- This part closes the hollow rear end of a Morse 3 shank, and the tailstock screw pushes on it to eject the whole tool.
- Datum: the shank's end face.
- Shank: M14 × 1 thread, 10 mm deep. A 60° conical seat opens the hole to 16.5 mm at the face. The face's outer edge is chamfered down to 18.6 mm.
- The rear end must stand 4.5 mm behind the face, inside a Morse socket that is 19.8 mm wide there.
- Ejecting force: about 3.6 kN, after 5 kN of seating thrust.
- It keeps grease in and coolant out, and comes out from behind with a common hand key, as a vent when greasing.
- Needed: 3,000 a year.

Ejection sets the head. At 18 mm across, it bears on the shank's face outside the 16.5 mm conical seat. That ring has 41 mm² of area, so 3.6 kN gives 89 MPa, which C45 carries without hardening. The head also stays clear of the 19.8 mm socket, and its rear edge is rounded to 1.5 mm. The thread therefore never takes the ejecting force.

The plug is turned from bar, with 8 mm of M14 × 1 including a 2 mm relief under the head, so that the head seats fully.

A 6 mm hexagon is broached 5 mm deep. The hole drilled first is 6.1 mm wide and 7 mm deep, which leaves room for the broach's chips. It is blind, with more than 3 mm of steel left beyond its point, so it opens no leak. Blackening finishes it.

The part in OpenSCAD (millimetres):

```openscad
// Plug.

$fn = 96;
eps = 0.01;

LEAD_IN = 0.7;
RELIEF_W = 2;  // run-out for the thread
RELIEF_UNDER = 1.5;
PLUG_HEAD_L = 4.5;
PLUG_THREAD = 14;
PLUG_THREAD_L = 8;
PLUG_D = 18;
PLUG_R = 1.5;
PLUG_KEY = 6;
PLUG_SINK_D = 6.6;
PLUG_KEY_DEPTH = 5;
PLUG_DRILL_D = 6.1;
PLUG_DRILL_DEPTH = 7;

neck = PLUG_THREAD - RELIEF_UNDER;

function cone_l(large, small = 0, angle) = (large - small) / 2 / tan(angle / 2);

// A countersunk hole down from the face at z, with its drill point.
module drilled(d, z, depth, sink_d, sink_angle) {
    rotate_extrude()
        polygon([
            [0, z + eps],
            [sink_d / 2, z + eps],
            [sink_d / 2, z],
            [d / 2, z - cone_l(sink_d, d, sink_angle)],
            [d / 2, z - depth],
            [0, z - depth - cone_l(d, 0, 118)]
        ]);
}

// Threaded shank with its lead-in and relief, under a head with a rounded rim.
module body() {
    rotate_extrude()
        polygon([
            [0, -PLUG_THREAD_L],
            [PLUG_THREAD / 2 - LEAD_IN, -PLUG_THREAD_L],
            [PLUG_THREAD / 2, -PLUG_THREAD_L + LEAD_IN],
            [PLUG_THREAD / 2, -RELIEF_W],
            [neck / 2, -RELIEF_W],
            [neck / 2, 0],
            [PLUG_D / 2, 0],
            for (a = [0 : 5 : 90])
                [PLUG_D / 2 - PLUG_R + PLUG_R * cos(a), PLUG_HEAD_L - PLUG_R + PLUG_R * sin(a)],
            [0, PLUG_HEAD_L]
        ]);
}

module plug() {
    difference() {
        body();
        drilled(PLUG_DRILL_D, PLUG_HEAD_L, PLUG_DRILL_DEPTH, PLUG_SINK_D, 90);
        // hexagon socket, PLUG_KEY across flats
        translate([0, 0, PLUG_HEAD_L - PLUG_KEY_DEPTH])
            cylinder(r = PLUG_KEY / 2 / cos(30), h = PLUG_KEY_DEPTH + eps, $fn = 6);
    }
}

plug();
```
